Background: a backpack holds 120 tennis balls (7 kg) and docks on a robot. This part is the rear half of the band that runs between its two side panels, from the base up the wearer's back and over the top. The datum is the base plane and the pack's vertical centre axis.

Requirements:
- The back is flat, 140 mm behind the axis, for a glued pad and two sewn shoulder straps.
- It meets the front half 15 mm ahead of the axis, on top, about 400 mm up.
- Seams to the side panels lie 147 mm from the middle at the base, 121 at 70 up, and 101 to 104 from 185 up.
- The top has a filling flap with zips, 172 mm wide over all, ending 104 mm behind the axis.
- At the base it is clamped to 3 mm thickness over four 9.5 mm bosses, at ±38 and ±108 across, 125.5 behind the axis.
- A 112 mm radius round the axis stays free at the base.
- Soft to wear, holds its shape empty; 2,000 a year.

The panel must feel soft on a back yet stand up by itself when the pack is empty. Fabric-faced EVA foam, 4 mm thick, does both once it is hot pressed to shape. The cloth takes the pull of the stitches, which bare foam would not.

The foot is turned inward as a hem, so the base can clamp it all along instead of relying on a seam. Squeezing it to 3 mm, from 4 mm at its root and 3.4 mm at its edge, grips it, and 10 mm holes over the 9.5 mm bosses stop it from creeping out. The hem is cut back to the 112 mm radius.

From 60 mm above the base, both side edges are stepped in and continue 12 mm past the seam as a 3 mm lap. The side panels lie over this lap and are stitched through it. On top this keeps the outside level within 3 mm. From about 235 to 320 mm up the back the lap lies level with the panel instead, and the sides stand up to 8 mm proud. There the lap also thins to under 1 mm at the seam, which is a weak spot: the sides' rim bulges between its points to 149 mm behind the axis, and the lap's inner face follows 8 mm under it. The rim must be redrawn to stay within 145 mm. The lap's inner face then lies at 137 mm, and under the panel's face at 140 mm or more the lap keeps its 3 mm. The flap's opening is left out in the pressing. The hem's holes are pierced afterwards in a jig, for their position.

The model, in CadQuery:

```python
"""Band back. The base plane is z = 665, the pack's centre axis is x = y = 0, and +y points behind, to the wearer."""

import itertools
import math
import cadquery as cq

C = "corner"
BAG_Z = 665
BAG_WALL = 4
BAG_CREST_Y = -15  # the band is pressed in two halves that meet here
LID_X = 78
LID_Y = (-72, 104)
ZIP_W = 8
BAG_SEAM = [(156, 640), (147, 665), (136, 692), (121, 735), (108, 790), (102, 850), (101, 950), (103, 1050), (104, 1100)]  # x, z
BAG_MIDDLE = [(118, -118, 665, C), (105, -150, 690), (80, -177, 735), (56, -190, 790), (48, -188, 850), (46, -159, 955), (46, -127, 1016), (50, -88, 1055), (55, -42, 1067), (55, 40, 1065), (55, 108, 1052), (55, 140, 1016, C), (55, 140, 665, C)]
BAG_EDGE = [(130, -114, 665, C), (122, -143, 690), (106, -167, 735), (92, -179, 790), (86, -179, 850), (86, -153, 955), (87, -123, 1015), (89, -86, 1054), (91, -42, 1067), (91, 40, 1065), (91, 108, 1052), (91, 140, 1016, C), (100, 140, 665, C)]
BAG_PIPING = [(149, -108, 665, C), (139, -136, 690), (124, -159, 735), (111, -173, 790), (105, -176, 850), (104, -154, 955), (105, -127, 1018), (106, -91, 1061), (107, -45, 1079), (107, 40, 1076), (107, 112, 1060), (106, 144, 1018, C), (149, 138, 665, C)]
BAG_RIM = [*BAG_PIPING[:11], (106, 141, 1018), (105, 146, 900), (114, 143, 775), (150, 136, 665, C)]
BAG_CREASE = [(164, -50, 729, C), (160, -92, 738), (151, -122, 760), (140, -138, 797), (133, -141, 850), (132, -128, 945), (132, -108, 1008), (133, -74, 1052), (136, -30, 1067), (138, 40, 1064), (140, 104, 1051), (146, 132, 1010), (154, 140, 900), (164, 138, 785), (167, 130, 724, C)]
BAG_PANEL = [(-15, 781, C), (-48, 786), (-74, 800), (-91, 822), (-92, 855), (-72, 912), (-40, 960), (-4, 998), (32, 1022), (72, 1033), (104, 1026), (122, 995), (131, 900), (128, 815), (100, 781, C)]
BAG_PANEL_X, BAG_PANEL_LEAN = 172, 0.045  # x at the panel's rear foot, and its fall for each mm upward and forward
HEM_Y = 110
HEM_R = 112
HEM_BOSS = 9.5
BAND_HEM_SCREWS = [(x, 125.5) for x in (-108, -38, 38, 108)]
BAG_LAP, BAG_LAP_T, BAG_LAP_Z = (-8, 12), 3, 725  # the band's edges are stepped in under the sides, and stitched through there


def rail(points, like):
    """The closed wire through an outline's points. Wires of one loft are paced like the same outline."""
    spots = [cq.Vector(*p[:3]) for p in points] * 2
    guide = [[v for v in p if v != C][-2:] for p in like] * 2
    pace = [0, *itertools.accumulate(math.dist(a, b) for a, b in zip(guide, guide[1:]))]
    corners = [i for i, p in enumerate(points) if C in p]
    edges = []
    for a, b in zip(corners, [*corners[1:], corners[0] + len(points)]):
        if b - a > 1:
            paced = [(s - pace[a]) / (pace[b] - pace[a]) for s in pace[a:b + 1]]
            edges.append(cq.Edge.makeSpline(spots[a:b + 1], parameters=paced))
        else:
            edges.append(cq.Edge.makeLine(spots[a], spots[b]))
    return cq.Wire.assembleEdges(edges)


def inset(points, d, dx=0):
    """An outline moved inward by d. A rail in space is moved in y and z, and by dx along x."""
    bare = [[v for v in p if v != C] for p in points]
    flat = [cq.Vector(*p[-2:]) for p in bare]
    turn = math.copysign(1, sum(a.cross(b).z for a, b in zip(flat, flat[1:] + flat[:1])))
    out = []
    for i, p in enumerate(flat):
        a, b = (p - flat[i - 1]).normalized(), (flat[(i + 1) % len(flat)] - p).normalized()
        way = (a + b).normalized()
        q = p + cq.Vector(-way.y, way.x) * (turn * d / (max(way.dot(a), 0.5) if C in points[i] else 1))
        out.append((*[x + dx for x in bare[i][:-2]], q.x, q.y, *[C] * (C in points[i])))
    return out


def lofted(like, rails):
    """The solid between outlines in space."""
    return cq.Workplane(obj=cq.Solid.makeLoft([rail(r, like) for r in rails], True))


def bag_seam(shift=0):
    """All that lies outside the seam between the band and a side."""
    return (
        cq.Workplane("XZ", origin=(0, 300, 0))
        .spline([(x + shift, z) for x, z in BAG_SEAM])
        .lineTo(300, 1100)
        .lineTo(300, 640)
        .close()
        .extrude(600)
    )


def bag_panel_x(y, z):
    return BAG_PANEL_X - BAG_PANEL_LEAN * (z - BAG_PANEL[0][1] + 100 - y)


def bag_side_skin(d):
    root = [(70 - d, *p[1:]) for p in inset(BAG_RIM, d - 1.5)]
    foot = [(min(bag_panel_x(*p[:2]) - 4, rim[0] + 22), *p) for p, rim in zip(inset(BAG_PANEL, -6), BAG_CREASE)]
    panel = [(bag_panel_x(*p[:2]) - d, *p) for p in BAG_PANEL]
    rails = [root, inset(BAG_RIM, d, -0.3 * d), inset(BAG_CREASE, 0.85 * d, -0.9 * d), inset(foot, 0, -d), panel]
    return lofted(BAG_CREASE, rails)


def band_skin(d):
    rails = [inset(r, d) for r in (BAG_MIDDLE, BAG_EDGE, BAG_PIPING, [(170, *p[1:]) for p in BAG_PIPING])]
    mirrored = [[(-p[0], *p[1:]) for p in r] for r in reversed(rails)]
    return lofted(BAG_MIDDLE, mirrored + rails)


# Along both seams: the room of the side, which steps the band's edge in, and the room that the step takes inside.
outside = bag_seam().cut(bag_side_skin(BAG_WALL + 1)).mirror("YZ", union=True)
step = (
    bag_seam(BAG_LAP[0])
    .cut(bag_seam(BAG_LAP[1]))
    .cut(bag_side_skin(BAG_WALL + 1 + BAG_LAP_T))
    .cut(cq.Workplane("XY", origin=(0, -300, 600)).box(300, 600, BAG_LAP_Z - 600, centered=False))
    .mirror("YZ", union=True)
)

outer = band_skin(0).cut(outside)

# The band's foot thins toward its edge.
less = (137 - HEM_Y) * math.tan(math.radians(0.6))
foot = (
    cq.Workplane("YZ", origin=(-143, 0, 0))
    .polyline([(137, BAG_Z), (HEM_Y, BAG_Z + less), (HEM_Y, BAG_Z + BAG_WALL - less), (137, BAG_Z + BAG_WALL)])
    .close()
    .extrude(286)
    .cut(cq.Workplane("XY", origin=(0, 0, BAG_Z - 1)).circle(HEM_R).extrude(9))
)

front = cq.Workplane("XY", origin=(-290, -290, 600)).box(580, BAG_CREST_Y + 290, 550, centered=False)
lid = cq.Workplane("XY", origin=(-LID_X - ZIP_W, LID_Y[0], 1020)).box(
    2 * (LID_X + ZIP_W), LID_Y[1] - LID_Y[0], 120, centered=False
)
mouth = (
    cq.Workplane("YZ", origin=(-280, 0, 0))
    .polyline([(-108, 675), (-112, 664), (-112, 610), (135, 610), (135, 675)])
    .close()
    .extrude(560)
)
inner = (
    band_skin(BAG_WALL)
    .union(bag_seam().mirror("YZ", union=True))
    .cut(step)
    .union(front)
    .union(lid)
    .union(mouth)
    .cut(foot)
)

hem_holes = (
    cq.Workplane("XY", origin=(0, 0, BAG_Z - 1))
    .pushPoints(BAND_HEM_SCREWS)
    .circle((HEM_BOSS + 0.5) / 2)
    .extrude(BAG_WALL + 2)
)

# A moulded shell is its outer form less its inner form, and less the holes that are drilled afterwards.
result = outer.cut(inner).cut(hem_holes)
```
